- Reaches forward from a robot's side upright to carry the front of the upper bay's shelf.
- Datum: the middle of the joint on the upright's front face, which is 12 mm wide. Distances run forward from there.
- Upright: M5 screws come through it 6.5 mm above and below the datum.
- Shelf: lies on top, 12.5 mm above the datum, with M5 screws from above at 30 and 117 mm.
- Door bearing bracket: on the outer side, M4 screws at 92.5 and 108.5 mm, 6.5 mm below the datum.
- Front trim: a peg 6 mm thick points backward, level with the datum, its tip at 208 mm. It must be held up and sideways.
- Load: 160 N down at 117 mm, bumps included.
- 6,000 a year.

The rail is a cantilever with screws from three sides, so a solid bar that can be tapped anywhere suits it better than a folded section. Flat bar of 25 x 12 mm, set on edge, matches the upright's 12 mm face.

The load bends it with 160 x 117 = 18,700 N mm at the root. Less the tapped holes there, that gives about 17 MPa, and the section at the first shelf screw sees about the same. The upper root screw pulls with roughly 18,700 / 19 = 1 kN, which M5 in 6063-T6 carries.

The length of 216 mm lets the trim's peg enter by 8 mm. Its hole is 6.5 mm wide and 11 mm deep, so the peg never bottoms. All screw holes are tapped in the bar, as nobody could reach a nut between the rail and the bay. Sawing, drilling and tapping in a jig are the only work.

CAD program (build123d, mm):

```python
"""Shelf rail, drawn on end from the brief's datum: z runs forward in the robot, and x up."""

from build123d import *

DECK_TOP = 238
TIER = 338
SHELF_T = 3
LEVELS = [DECK_TOP + k * TIER for k in range(3)]  # top faces of deck, shelf and roof
UPRIGHT_W, UPRIGHT_T, UPRIGHT_PITCH, UPRIGHT_TAP = 25, 12, 13, 14
SIDE_UPRIGHT = (192, 48)
RAIL_SCREWS = (30, 117)
SHELF_RAIL_L, PEG_HOLE, PEG_DEPTH = 216, 6.5, 8  # the front trim's pegs sit in the ends of the shelf's rails
SHAFT_AT = Vector(202, -100)
HANGER_Z = 303
HANGER_SCREW_Y = (27, 43)
HANGER_SCREW_Z = 13
X, Y, Z = Vector(1, 0, 0), Vector(0, 1, 0), Vector(0, 0, 1)
ON = (Align.CENTER, Align.CENTER, Align.MIN)


def both(points):
    """Each point on the left, then on the right."""
    return [(s * p[0], *p[1:]) for s in (1, -1) for p in map(tuple, points)]


def facing(point, way):
    """A place whose z looks along way, and whose x is level."""
    way = Vector(way)
    return Plane(Vector(point), X if abs(way.Z) > 0.99 else Z.cross(way), way).location


def bore(places, d, depth=12):
    """Round holes that reach depth to each side of their places."""
    with Locations(*places):
        Cylinder(d / 2, 2 * depth, mode=Mode.SUBTRACT)


RAIL_ROOT = SIDE_UPRIGHT[1] - UPRIGHT_W / 2
BAR_END = both([(UPRIGHT_PITCH / 2, 0, 0)])
RAIL_Z = [z - SHELF_T - UPRIGHT_W / 2 for z in LEVELS[1:]]


def flat_bar(length, blind, through=()):
    """Flat bar with blind holes tapped M5, and with holes across it: height, way and size."""
    with BuildPart() as bar:
        Box(UPRIGHT_W, UPRIGHT_T, length, align=ON)
        bore(blind, 5, UPRIGHT_TAP)
        bore(blind, 4.2, UPRIGHT_TAP + 3)
        for z, way, d in through:
            bore([facing((0, 0, z), way)], d, UPRIGHT_W)
    return bar.part


HANGER_HOLES = [(LEVELS[0] + HANGER_Z + HANGER_SCREW_Z - RAIL_Z[0], 0, RAIL_ROOT - SHAFT_AT.Y - y) for y in HANGER_SCREW_Y]


def rail(length):
    """It reaches forward from a side upright, and carries a door shaft's top bearing."""
    with BuildPart() as bar:
        add(flat_bar(length, BAR_END + [facing((UPRIGHT_W / 2, 0, along), X) for along in RAIL_SCREWS]))
        bore([facing(p, Y) for p in HANGER_HOLES], 4)
    return bar.part


with BuildPart() as bar:
    add(rail(SHELF_RAIL_L))
    bore([(0, 0, SHELF_RAIL_L)], PEG_HOLE, PEG_DEPTH + 3)

result = bar.part
```
